- Hangs the servo for the tail rotor's pitch under a helicopter's tail boom.
- Datum: the servo's output axis, seen from the side.
- Boom: two clamps with flat sides, each with an M4 thread 30.8 mm above the datum. One is 15 mm ahead, the other 35 mm behind.
- Servo: a standard 40 × 20 mm case that passes through from outside and reaches from 10 mm ahead to 30 mm behind. Its M3 screws are 14 mm ahead and 34 mm behind, 5 mm above and below.
- The servo pushes a rod along the boom, 15 mm above the datum and 16 mm inboard of the clamps' flat sides, with up to 100 N.
- Any give here shows up as unsteady heading.
- Outdoors, shaken by the rotors.
- 200 a year.

All the interfaces lie in one plane, so this is a flat plate: 2 mm 6061-T6, cut by laser, 66 × 52.8 mm.

The rod's 100 N acts 15.8 mm below the clamp screws. Over their 50 mm spacing that makes 32 N up and down on each, beside 50 N along the boom, about 59 N together. In 2 mm sheet an M4 screw then bears at 7 MPa.

The rod also runs 17 mm inboard of the plate's mid-plane, so its push twists the plate with 1.7 N m. Over the 48 mm between the servo's screws that makes 35 N, out at one end and in at the other. Each upright is 25.8 mm long between its M4 screw and the nearer M3 one, and 16 mm wide, or 12.5 mm beside the servo's window. The servo's stiff case keeps its lower end from tilting. The stress is highest across that M3 hole, which leaves 9.1 mm of the width: about 75 MPa, under the 97 MPa that 6061-T6 bears in long fatigue, and the servo's lug, clamped over the hole, takes part of it. The upright bends by 0.08 mm. At the rod that is about 0.05 mm, or 0.2° of the servo's travel: the plate's largest give, but a small one.

The servo's window is 41 × 21 mm, half a millimetre clear all round, with 1 mm corners. Its screw holes are centred 9 mm from the plate's ends.

Above it a second opening, 34 × 12.8 mm, takes out metal that carries little. A strip 7.5 mm high remains between the two. It ties the plate's two uprights together, so that the push on the rod doesn't rack them. The outer corners are rounded at 5 mm.

CAD program (CadQuery, mm):

```python
"""Servo plate. Hangs the tail servo under the boom. x points ahead and y up; the servo's output axis is at x = -360, y = 365.2. The clamps lie against the face at z = 2."""

import cadquery as cq

FRAME_T = 2
CLEAR = {2: 2.4, 3: 3.4, 4: 4.5, 5: 5.5, 6: 6.6}  # clearance holes
SERVO_HOLES = [(x, y) for x in (-14, 34) for y in (-5, 5)]
TAIL_HORN = 15
BALL_STAND = 5
LEVER_T = 6.2
BOOM_Z = 410
COLLAR_SCREW = -14
SERVO_COLLARS = (-345, -395)
CRANK_POST = 18
CRANK_IN = CRANK_POST + 0.6  # half the gap of the forked lever that the rod turns
CRANK_OUT = CRANK_IN + LEVER_T
PUSHROD_Z = -CRANK_OUT - BALL_STAND
TAIL_SERVO_Y = -360


def rounded(x, y, radius):
    (x0, x1), (y0, y1) = x, y
    return (
        cq.Workplane("XY")
        .box(x1 - x0, y1 - y0, FRAME_T, centered=False)
        .edges("|Z")
        .fillet(radius)
        .translate((x0, y0, 0))
    )


def servo_cutout(body, y, z, way):
    """The four holes of a servo whose case lies toward `way` of its output, and the window for the case."""
    return (
        body.pushPoints([(y + way * dx, z + dy) for dx, dy in SERVO_HOLES])
        .circle(CLEAR[3] / 2)
        .cutBlind(FRAME_T)
        .cut(rounded(sorted((y - way * 10.5, y + way * 30.5)), (z - 10.5, z + 10.5), 1))
    )


TAIL_SERVO_Z = BOOM_Z + PUSHROD_Z - TAIL_HORN

front, back = SERVO_COLLARS[0] + 8, SERVO_COLLARS[1] - 8
part = rounded((back, front), (TAIL_SERVO_Z - 15, BOOM_Z + COLLAR_SCREW + 7), 5)
part = servo_cutout(part, TAIL_SERVO_Y, TAIL_SERVO_Z, -1)
part = part.cut(rounded((back + 16, front - 16), (TAIL_SERVO_Z + 18, BOOM_Z + COLLAR_SCREW), 6))
part = (
    part.pushPoints([(y, BOOM_Z + COLLAR_SCREW) for y in SERVO_COLLARS])
    .circle(CLEAR[4] / 2)
    .cutBlind(FRAME_T)
)

result = part
```
